The motor of a robot's last axis goes into the wrist through an 80 × 72 mm opening with 8 mm corners. A steel plate then closes the opening and carries the reducer, so it must sit metal on metal. Round the opening the aluminium face is sunk by 0.8 mm over a width of 5 mm, out to 90 × 82 mm with 13 mm corners; the sunk step is open toward the hole. What lies in it has to keep splashes and oil mist out to IP54 without lifting the plate. The joint stands still and is opened only for repair. Quantity: 200 a year.

The plate must reach the metal, so the seal has to fit completely into the 0.8 mm step once it is squeezed. Rubber changes shape but hardly changes volume, and that sets the section.

The step offers 5 × 0.8 = 4 mm² of room. A ring 4 mm wide and 1 mm thick has the same 4 mm². It is compressed by a fifth, spreads to fill the step, and doesn't hold the plate off.

Its outside is 89.4 × 81.4 mm, which leaves 0.3 mm to the step's wall, so the ring drops in and is located. The other 0.7 mm lies on the inner side, where the step is open and a little excess does no harm.

NBR sheet resists the oil. The ring needs no holes, and the laser cuts it without a tool.

CAD program (build123d, mm):

```python
"""Nose gasket."""

from build123d import *

GASKET_T = 1
NOSE_OPENING, NOSE_GASKET_W = (80, 72, 8), 5
X, Y, Z = Vector(1, 0, 0), Vector(0, 1, 0), Vector(0, 0, 1)


def facing(way, at=(0, 0, 0), turn=0):
    """A place whose z points along way."""
    return Plane(at, x_dir=Y if abs(way.X) > 0.99 else X - way * way.X, z_dir=way).location * Rot(0, 0, turn)


def on(axis, station, points):
    """Points of a plane square to an axis, in space."""
    return [Vector(station, u, v) if axis.X else Vector(u, station, v) if axis.Y else Vector(u, v, station) for u, v in points]


def outline(*points):
    """A polygon; a third number rounds that corner."""
    with BuildSketch() as sketch:
        area = sum(a[0] * b[1] - a[1] * b[0] for a, b in zip(points, points[1:] + points[:1]))
        Polygon(*[p[:2] for p in (points if area > 0 else points[::-1])], align=None)
        for u, v, radius in (p for p in points if len(p) == 3):
            fillet(sketch.vertices().sort_by_distance((u, v, 0))[0], radius)
    return sketch.sketch


def oblong(width, height, radius, centre=(0, 0)):
    with BuildSketch() as sketch:
        with Locations(centre):
            RectangleRounded(width, height, radius) if radius else Rectangle(width, height)
    return sketch.sketch


def spun(section, axis=Z, centre=(0, 0)):
    """A half section of (radius, station) revolved about an axis."""
    with BuildPart() as part:
        revolve(Plane.XZ * (section if isinstance(section, Sketch) else outline(*section)), Axis.Z)
    return facing(axis, on(axis, 0, [centre])[0]) * part.part


def drill(holes):
    """Cuts the holes: threads at their major diameter, blind ones with the drill's point."""
    for seats in (True, False):
        tools = []
        for hole in (h for h in holes if (h.kind == "seat") == seats):
            d, depth = hole.core()
            full = depth if hole.kind == "ream" else hole.depth
            foot = [(d / 2, full), (d / 2, depth), (0, depth + 0.3 * d)] if hole.blind else [(0, full)]
            mouth = dict.fromkeys([(hole.d / 2 + hole.sunk, 0), (hole.d / 2, hole.sunk)])
            tools.append(facing(hole.way, hole.at) * spun([(0, 0), *mouth, (hole.d / 2, full), *foot]))
        if tools:
            add(tools, mode=Mode.SUBTRACT)


def nose_outline(grow=0):
    """The opening through which the motor goes into the wrist, grown all round. The origin is on the motor's axis; the opening's centre lies 3 mm from it toward +X, along the 80 mm side."""
    width, height, radius = NOSE_OPENING
    return oblong(width + 2 * grow, height + 2 * grow, radius + grow, (3, 0))


sketch = nose_outline(NOSE_GASKET_W - 0.3)
thickness = GASKET_T
windows = [nose_outline(0.7)]
holes = ()

with BuildPart() as part:
    extrude(sketch, amount=thickness, dir=Z)
    for window in windows:
        extrude(window, amount=thickness, dir=Z, mode=Mode.SUBTRACT)
    drill(holes)

result = part.part
```
